The deck of a survey boat rocks on pins, and one bearing block at each end needs a crosswise support between two welded deck girders whose inner faces are 620 mm apart. Take the middle of that gap and the support's face toward the pivot post as datum: the block's two M8 through-bolts stand 40 mm to each side and 18 mm back, the post is 5 mm in front, and the top must lie level with the girders under a 3 mm deck plate. In the worst sea the block pulls upward with 3.5 kN; salt spray reaches everything, and 24 supports are needed a year.

The load sits near the middle, where it bends the tube most, but the span is short, so ordinary 50 × 50 × 3 mm box section is enough. It is 6061-T6, sawn square to 620 mm, drilled in a jig and welded between the girders.

Treating the ends as free to turn, the moment at the bolts is 1,750 × 270 = 473 N m. With the holes taken out of the section, that gives about 75 MPa. The tube isn't welded there, so it keeps its full temper.

The bolt holes lie 7 mm off the tube's centreline, toward the post, because the 36 mm block starts at the tube's front face. They are 9 mm in the upper wall and 14.5 mm in the lower one, which admits a spacer from below. The bolts then clamp on the spacer and don't squeeze the hollow tube.

The model, in CadQuery:

```python
"""Gimbal beam. x runs along the tube from one end, y and z start on its centreline, and z is up.
The post is toward -y, so the brief's datum lies at x = 310, y = -25."""

import cadquery as cq

WALL = 3
CORNER = 4
TUBE = 50
WIDE = 100
CLEAR = {3: 3.4, 4: 4.5, 5: 5.5, 6: 6.6, 8: 9, 10: 11, 12: 13.5, 16: 17}
SPACERS = {8: (14, 2.5), 12: (20, 3)}  # bolt: the tube that keeps a box section from being crushed
BLOCK_T = 36
BLOCK_PITCH = 80
GIRDER_X = 360
GIMBAL_BEAM_HALF = GIRDER_X - WIDE / 2


def spacer_holes(body, d, spots, plane, depth):
    """Bolt holes through box section; the near wall is opened for a spacer."""
    return (
        body.copyWorkplane(plane)
        .pushPoints(spots)
        .circle(CLEAR[d] / 2)
        .cutBlind(depth)
        .copyWorkplane(plane)
        .pushPoints(spots)
        .circle((SPACERS[d][0] + 0.5) / 2)
        .cutBlind(WALL)
    )


def box_tube(length, w=TUBE, h=TUBE, wall=WALL):
    outer = cq.Workplane("YZ").rect(w, h).extrude(length).edges("|X").fillet(CORNER + wall - WALL)
    inner = (
        cq.Workplane("YZ")
        .rect(w - 2 * wall, h - 2 * wall)
        .extrude(length)
        .edges("|X")
        .fillet(CORNER - WALL)
    )
    return outer.cut(inner)


def pair(pitch, at=(0, 0)):
    return [(at[0] + s * pitch / 2, at[1]) for s in (-1, 1)]


def make_gimbal_beam():
    underside = cq.Workplane("XY", origin=(0, 0, -TUBE / 2))
    spots = pair(BLOCK_PITCH, (GIMBAL_BEAM_HALF, (BLOCK_T - TUBE) / 2))
    return spacer_holes(box_tube(2 * GIMBAL_BEAM_HALF), 8, spots, underside, TUBE)


result = make_gimbal_beam()
```
